The control cabinet of an industrial robot stands on a steel floor plate and is opened only for service. Design the panel that closes its front.

Measured from the middle of the front:
- The front is 760 mm wide and 460 high. Lips 22 mm deep run along its top and bottom; the end walls show their 2 mm edges at the sides.
- Six M6 nuts sit in the lips, at 217 mm above and below the middle, and at 0 and 330 mm to either side.
- A foam strip, 18 mm wide, goes round the panel's rim. It is 3 mm thick and must be squeezed to 2.
- A bought bow handle has M6 threads 120 mm apart and is screwed on from behind.
- The cabinet holds 400 V. An M6 earth stud is welded to the panel's back, 20 mm above the middle and 320 to the right, seen from the front. A flexible wire joins it to the cabinet's earth.
- The panel must not touch the floor plate, which lies level with the cabinet's bottom edge.
- Cardboard dust outside, 5 to 40 °C. One person lifts it off.
- 400 a year.

This is a flat panel that has to press a seal and come off by hand. I cut it by laser from 2 mm DC01 sheet and powder-coat it. The earth stud is welded on before coating, and its thread and collar are kept free of powder, because powder and foam would cut the panel off from earth.

The sheet alone is too thin to hold the seal. Foam squeezed to 2 mm pushes back with roughly 0.05 N/mm², which is 0.9 N per mm of strip. Between screws 330 mm apart, a rim 100 mm wide would bow out by 0.9 × 330⁴ / (185 × 210,000 × 100 × 2³ / 12) = 4 mm, and the foam has only 1 mm to give. At the sides only the 2 mm edges of the end walls press on the foam, with 0.1 N per mm, but the screws are 434 mm apart, and the bow would still be 0.1 × 434⁴ / (77 × 210,000 × 100 × 2³ / 12) = 3 mm. Sheet of 4 mm would still bow by 0.5 mm at the rim, and weigh 11 kg. So the panel has a frame of 20 × 20 × 3 mm steel angle on its back, just inside the foam, stitch-welded before coating. The frame is 724 mm wide and 412 high, and passes between the lips with 2 mm to spare at top and bottom. With the angle's 3,900 mm⁴ the rim bows by 0.9 × 330⁴ / (185 × 210,000 × 3,900) = 0.07 mm, and the sides by 0.1 × 434⁴ / (77 × 210,000 × 3,900) = 0.06 mm, so the foam stays within 0.1 mm of 2. The frame adds 1.9 kg, and at 7.4 kg one person can still lift the panel off.

It is 766 mm wide, 3 mm past the cabinet at each side, so it covers the edges of the end walls. In height it is 454, 3 mm short at top and bottom, which keeps it off the floor plate. The corners are rounded by 8 mm for the hands that carry it. The sheet weighs 0.454 × 0.766 × 0.002 × 7,850 = 5.5 kg.

The six 6.6 mm holes match the nuts and pass through the foam strip, so the screws pull right on the seal. The foam wouldn't stop them at 2 mm, so each has a spacer ring round it, 12 mm across, cut from the same 2 mm sheet and tack-welded to the back before coating. The strip is centred on the screws and punched for the rings, which leaves 3 mm of foam on either side. Two more holes take the handle, level with each other and 120 mm above the middle. The model below has the frame and the rings, but leaves out the earth stud, which is bought.

CAD program (FreeCAD, mm):

```python
"""Cabinet door, from the middle of its back: x points up, y runs across the front, z points outward."""

import FreeCAD as App
import Part
from FreeCAD import Vector

CLEAR = {3: 3.4, 4: 4.5, 5: 5.5, 6: 6.6, 8: 9, 10: 11, 12: 13.5, 16: 17.5, 20: 22}
CABINET = (380, 760, 460)
SHEET = 2
DOOR_SCREWS = (-330, 0, 330)


def grid(xs, ys):
    return [(x, y) for x in xs for y in ys]


def pair(half):
    return -half, half


def discs(d, spots, z, depth):
    return [Part.makeCylinder(d / 2, depth, Vector(x, y, z)) for x, y in spots]


def panel(width, height, z, depth, radius=0):
    box = Part.makeBox(width, height, depth, Vector(-width / 2, -height / 2, z))
    if radius:
        box = box.makeFillet(radius, [e for e in box.Edges if e.BoundBox.ZLength > depth / 2])
    return box


DOOR_SPOTS, HANDLE_SPOTS = grid(pair(CABINET[2] / 2 - 13), DOOR_SCREWS), grid([120], pair(60))
DOOR_SIZE = CABINET[2] - 6, CABINET[1] + 6
LIP = 22
FRAME, ANGLE = (CABINET[2] - 2 * LIP - 4, CABINET[1] - 36), (20, 3)  # the frame's outside, 2 clear of the cabinet's lips; leg and thickness of its steel angle
SPACER = (12, 2)  # the rings that stop the door's screws: diameter, and the thickness of the squeezed foam

door = panel(*DOOR_SIZE, 0, SHEET, 8)
door = door.cut(discs(CLEAR[6], DOOR_SPOTS + HANDLE_SPOTS, 0, SHEET))

# Welded to the back: the angle frame, then the spacer rings
leg, thickness = ANGLE
frame = panel(*FRAME, -leg, leg)
frame = frame.cut(panel(FRAME[0] - 2 * leg, FRAME[1] - 2 * leg, -leg, leg))
frame = frame.cut(panel(FRAME[0] - 2 * thickness, FRAME[1] - 2 * thickness, -leg, leg - thickness))
rings = [
    outer.cut(inner)
    for outer, inner in zip(
        discs(SPACER[0], DOOR_SPOTS, -SPACER[1], SPACER[1]),
        discs(CLEAR[6], DOOR_SPOTS, -SPACER[1], SPACER[1]),
    )
]

result = door.multiFuse([frame] + rings)
Part.show(result)
```
